Patch cords are gripped, released and dragged through bundles by this outer cover of the plug. Datum: x back from the plug's nose, z up from its contact face; mm.
- Ports sit at 13.97 pitch, so neighbours must not touch.
- It slides forward over a metal sleeve, 11.68×6.60 with 1.2 corners, ending at x 21.5.
- Two sprung catches under the sleeve, 3.0 wide at y ±2.4, point forward: roots x 17.7, tips x 16.3, 0.6 below the floor. They must hold it.
- A cable crimp, up to 7.0 wide and 6.2 high, ends at x 30.9.
- Cable: 5.5 to 6.2, centred at z 3.3; grip it and ease its bending.
- The plug's latch tail, 3.25 wide, rises rearward to z 12.4 at x 16. A thumb must press it down towards the sleeve with 10 N at most, and nothing may hook it when the cord is pulled back.
- V-0, -40 to +80 °C; 2,000,000 a year.

The cover has to bend under a thumb and still hold on a catch, so it is injection moulded in flame-retardant TPU of 55 Shore D.

Port pitch sets the width: 13.8 leaves 0.17 to the neighbour and 1.06 for each side wall. The socket is open on top between two ribs 5.6 apart, so the latch tail can drop.

A hood springs from the rear wall and reaches forward over the tail. Its open end faces away from the pull, so cables slide over it. It thins from 1.3 at the root to 0.9 at the front, to bend easily; the thumb force needs a test. Lips 3.45 apart keep the tail centred.

The lower windows run in under the belly as seats for the catches, with their front wall at x 16.2. The mould's halves part left and right and form them without undercuts.

Behind the crimp's chamber, a 9.5 collar supports the cable. Its bore narrows to 6.2, with a 5.4 rib that touches even the thinnest jacket.

CAD program (CadQuery, mm):

```python
"""Boot."""

import cadquery as cq
from math import radians, tan

PLUG_W, PLUG_H = 11.68, 6.6
TAIL_W = 3.25
AXIS_Z, DRAFT = PLUG_H / 2, 0.5
SLEEVE_X = 21.5
LANCE_Y = 2.4
CATCH_W = 3.0
BOOT_X, BOOT_W, BOOT_Z0, BOOT_Z1 = 14.2, 13.8, -1.7, 7.6
BOOT_R, BELLY_R, EDGE_R, BLEND_R = 1.9, 3.1, 0.4, 0.5
BELLY_X, CHEEK_X, CHEEK_Z, CHEEK_R, CREASE_R = 28.8, 37.8, 7.0, 1.6, 4
PEAK_X, PEAK_Z, PEAK_W, PEAK_R = 31.3, 14.1, 7.5, 1.3
WALL_X, WALL_LEAN = 26.8, 37
ARCH_X, ARCH_Z, ARCH_R = 28.3, 12.8, 1.1
HOOD_X, HOOD_Z, HOOD_W, HOOD_T, HOOD_R = 14.4, 13.4, 4.7, 0.9, 1.0
LIP_Z, LIP_L, LIP_FLAT, LIP_GAP, LIP_R = 11.7, 2.7, 0.6, TAIL_W + 0.2, 0.45
RIB_Y, RIB_T, RIB_Z0, RIB_Z1 = 2.8, 0.9, 8.2, 11.0
DECK_X, DECK_Z, DECK_RAMP = 19.6, 6.9, 2.0
WINDOW_X, WINDOW_L, WINDOW_Z, WINDOW_R = 16.5, 2.0, 6.2, 0.4
PANEL_X, PANEL_Z, PANEL_L, PANEL_H, PANEL_DEEP = 28.4, 3.4, 4.7, 3.0, 0.3
COLLAR_X, COLLAR_L, COLLAR_D = 27.7, 15.0, 9.5
GROOVE_X, GROOVE_L, GROOVE_Y, GROOVE_Z, GROOVE_W = 36.0, 6.2, 2.7, 6.1, 0.8
CORE_L, CORE_H, SEAT_L, SEAT_TOP = 5.7, 2.6, 1.3, 0.2
SOCKET_H, SOCKET_R, LEAD, LEAD_L, STEP_W = 6.72, 0.4, 0.2, 0.6, 9.1
SOCKET_X, STOP_W, STOP_H, STOP_R = SLEEVE_X + 0.1, 11.54, 6.58, 1.7  # the sleeve's corners butt here
NECK_X, CHAMBER_X, CHAMBER_W, CHAMBER_H, CHAMBER_R = 25.0, 31.0, 7.6, 6.5, 2.8
CABLE_D, GRIP_X, GRIP_D, GRIP_L = 6.2, 41.0, 5.4, 0.3
FROM_FRONT = (False, True, False)
SIDES = (1, -1)


def rounded(corners):
    """An outline from corners (u, v) or (u, v, radius)."""
    outline = cq.Sketch().polygon([c[:2] for c in corners + corners[:1]])
    for u, v, r in (c for c in corners if len(c) == 3):
        outline = outline.reset().vertices(cq.selectors.NearestToPointSelector((u, v, 0))).fillet(r)
    return outline.reset()


def both_sides(half):
    """Corners of a symmetric outline from those of its right half."""
    return half + [(-u, *rest) for u, *rest in reversed(half)]


def wall(z):
    """The point (x, z) on the sloping wall that carries the hood."""
    return WALL_X + (z - BOOT_Z1) * tan(radians(WALL_LEAN)), z


def cheek(z):
    """The point (y, z) on the leaning cheek."""
    return BOOT_W / 2 - (BOOT_W - PEAK_W) / 2 * (z - CHEEK_Z) / (PEAK_Z - CHEEK_Z), z


def drafted(section, length):
    """The section (width, height, radius) after a drafted run of this length."""
    w, h, r = section
    inset = length * tan(radians(DRAFT))
    return w - 2 * inset, h - 2 * inset, r - inset


def passage(x0, section0, x1, section1):
    """A passage along the cable between two rounded sections (width, height, radius)."""
    start, end = (
        cq.Sketch().rect(w, h).vertices().fillet(r).reset() for w, h, r in (section0, section1)
    )
    return (
        cq.Workplane("YZ", origin=(x0, 0, AXIS_Z))
        .placeSketch(start, end.moved(cq.Location((0, 0, x1 - x0))))
        .loft(ruled=True)
    )


def boot_room():
    """Socket with a lead-in, tapering to the chamber for the crimp; a rib in the bore grips the jacket"""
    mouth = (PLUG_W + 2 * LEAD, SOCKET_H + 2 * LEAD, SOCKET_R + LEAD)
    socket = (PLUG_W, SOCKET_H, SOCKET_R)
    stop = (STOP_W, STOP_H, STOP_R)
    chamber = (CHAMBER_W, CHAMBER_H, CHAMBER_R)
    lead_x = BOOT_X + LEAD_L
    end, r, rib = COLLAR_X + COLLAR_L, CABLE_D / 2, GRIP_D / 2
    bore = (
        cq.Workplane("XY", origin=(0, 0, AXIS_Z))
        .polyline([
            (CHAMBER_X, 0), (end, 0), (end, r + LEAD),
            (GRIP_X + GRIP_L + r - rib, r), (GRIP_X + GRIP_L, rib),
            (GRIP_X, rib), (GRIP_X - r + rib, r),
            (CHAMBER_X, r + (GRIP_X - CHAMBER_X) * tan(radians(DRAFT))),
        ])
        .close()
        .revolve(360, (0, 0, 0), (1, 0, 0))
    )
    return (
        passage(BOOT_X, mouth, lead_x, socket)
        .union(passage(lead_x, socket, SOCKET_X, drafted(socket, SOCKET_X - lead_x)))
        .union(passage(SOCKET_X, stop, NECK_X, chamber))
        .union(passage(NECK_X, chamber, CHAMBER_X, drafted(chamber, CHAMBER_X - NECK_X)))
        .union(bore)
    )


def hooded_block():
    """The boot's rear block and the hood that springs from it."""
    # A gable, trimmed to the pointed cheeks and to the arch under the hood
    gable = rounded(both_sides([(BOOT_W / 2, BOOT_Z0, BELLY_R), (*cheek(CHEEK_Z), CREASE_R), (*cheek(PEAK_Z), PEAK_R)]))
    profile = rounded([
        wall(BOOT_Z0), (BELLY_X, BOOT_Z0), (CHEEK_X, CHEEK_Z, CHEEK_R), (PEAK_X, PEAK_Z),
        (ARCH_X, PEAK_Z), (ARCH_X, ARCH_Z), (*wall(ARCH_Z), ARCH_R),
    ])
    block = (
        cq.Workplane("YZ")
        .placeSketch(gable)
        .extrude(CHEEK_X)
        .intersect(cq.Workplane("XZ", origin=(0, BOOT_W, 0)).placeSketch(profile).extrude(2 * BOOT_W))
    )
    block = block.edges().filter(
        lambda e: abs(e.Center().y) > RIB_Y and e.Center().x > PEAK_X and abs(e.tangentAt(0.5).x) < 0.99
    ).fillet(0.6)
    block = block.edges().filter(
        lambda e: abs(e.Center().y) > RIB_Y and e.Center().x < PEAK_X and RIB_Z0 < e.Center().z < ARCH_Z
    ).fillet(0.3)
    # Hood, with a lip at each side of the latch's tail
    root = block.faces(cq.selectors.NearestToPointSelector((ARCH_X, 0, (ARCH_Z + PEAK_Z) / 2))).val()
    tip = (
        rounded(both_sides([(HOOD_W / 2, LIP_Z, LIP_R), (HOOD_W / 2, HOOD_Z, HOOD_R)]))
        .wires()
        .val()
        .moved(cq.Location(cq.Plane.named("YZ", (HOOD_X, 0, 0))))
    )
    hood = cq.Solid.makeLoft([root.outerWire(), tip], True)
    under_hood = (
        cq.Workplane("XZ", origin=(0, BOOT_W, 0))
        .polyline([(HOOD_X + LIP_FLAT, LIP_Z), (ARCH_X, LIP_Z), (ARCH_X, ARCH_Z), (HOOD_X + LIP_L, HOOD_Z - HOOD_T)])
        .close()
        .extrude(2 * BOOT_W)
    )
    return (
        block.union(cq.Workplane(obj=hood))
        .faces("<X")
        .edges()
        .fillet(0.3)
        .cut(under_hood)
        .cut(cq.Workplane(origin=(HOOD_X, 0, 0)).box(LIP_L, LIP_GAP, HOOD_Z - HOOD_T, centered=FROM_FRONT))
    )


# Socket, open on top for the latch
latch_way = (
    cq.Workplane("XZ", origin=(0, RIB_Y, 0))
    .polyline([(BOOT_X, AXIS_Z), (DECK_X, AXIS_Z), (DECK_X, DECK_Z), (DECK_X + DECK_RAMP, BOOT_Z1), (BOOT_X, BOOT_Z1)])
    .close()
    .extrude(2 * RIB_Y)
)
socket = (
    cq.Workplane("YZ", origin=(BOOT_X, 0, 0))
    .placeSketch(rounded(both_sides([(BOOT_W / 2, BOOT_Z0, BELLY_R), (BOOT_W / 2, BOOT_Z1, BOOT_R)])))
    .extrude(ARCH_X - BOOT_X)
    .faces("<X")
    .edges()
    .fillet(EDGE_R)
    .cut(latch_way)
)

# Two rising ribs, blended into the socket and the wall
ribs = (
    cq.Workplane("XZ", origin=(0, RIB_Y + RIB_T, 0))
    .placeSketch(rounded([(BOOT_X, PLUG_H), (PEAK_X, PLUG_H), (PEAK_X, RIB_Z1), (BOOT_X, RIB_Z0, EDGE_R)]))
    .extrude(RIB_T)
    .edges()
    .filter(lambda e: e.Center().z > RIB_Z0 and e.Length() > PEAK_X - DECK_X)
    .fillet(0.3)
    .mirror("XZ", union=True)
)
rib_feet = [cq.Vertex.makeVertex(WALL_X, s * (RIB_Y + RIB_T), BOOT_Z1) for s in SIDES]
boot = (
    hooded_block()
    .union(socket)
    .union(ribs)
    .edges()
    .filter(lambda e: e.Length() > BOOT_R and min(e.distance(foot) for foot in rib_feet) < 1e-3)
    .fillet(BLEND_R)
)

# Collar with a groove on each side
grooves = (
    cq.Workplane(origin=(GROOVE_X, 0, GROOVE_Z))
    .pushPoints([(0, s * (GROOVE_Y + COLLAR_D / 2)) for s in SIDES])
    .box(GROOVE_L, COLLAR_D, GROOVE_W, centered=FROM_FRONT)
)
collar = (
    cq.Workplane("YZ", origin=(COLLAR_X, 0, AXIS_Z))
    .circle(COLLAR_D / 2)
    .extrude(COLLAR_L)
    .faces(">X")
    .edges()
    .fillet(EDGE_R)
    .cut(grooves)
)
boot = boot.union(collar)

# The channel between the ribs runs on into the rear block and cores it out
boot = boot.cut(cq.Workplane(origin=(WALL_X, 0, BOOT_Z1)).box(CORE_L, 2 * RIB_Y, CORE_H, centered=FROM_FRONT))

# Room for the shield and the cable, with a step in the roof of its mouth
boot = boot.cut(boot_room())
boot = boot.cut(cq.Workplane(origin=(BOOT_X, 0, PLUG_H)).box(LEAD_L, STEP_W, 2 * LEAD, centered=FROM_FRONT))

# A window at each corner of the socket, and a sunk panel on each side
windows = (
    cq.Workplane("XZ", origin=(0, -RIB_Y - RIB_T, 0))
    .pushPoints([(WINDOW_X, WINDOW_Z + PLUG_H / 2), (WINDOW_X, SEAT_TOP - PLUG_H / 2)])
    .rect(WINDOW_L, PLUG_H)
    .extrude(BOOT_W)
    .edges("|Y")
    .fillet(WINDOW_R)
    .mirror("XZ", union=True)
)
panels = (
    cq.Workplane(origin=(PANEL_X, 0, PANEL_Z))
    .pushPoints([(0, s * BOOT_W / 2) for s in SIDES])
    .box(PANEL_L, 2 * PANEL_DEEP, PANEL_H)
)
boot = boot.cut(windows).cut(panels)

# The lower windows run on under the belly and take the shield's catches
seats = (
    cq.Workplane(origin=(WINDOW_X + WINDOW_L / 2 - SEAT_L, 0, BOOT_Z0))
    .pushPoints([(0, s * (LANCE_Y - CATCH_W / 2 - LEAD + BOOT_W / 2)) for s in SIDES])
    .box(SEAT_L, BOOT_W, SEAT_TOP - BOOT_Z0, centered=FROM_FRONT)
)
result = boot.cut(seats)
```
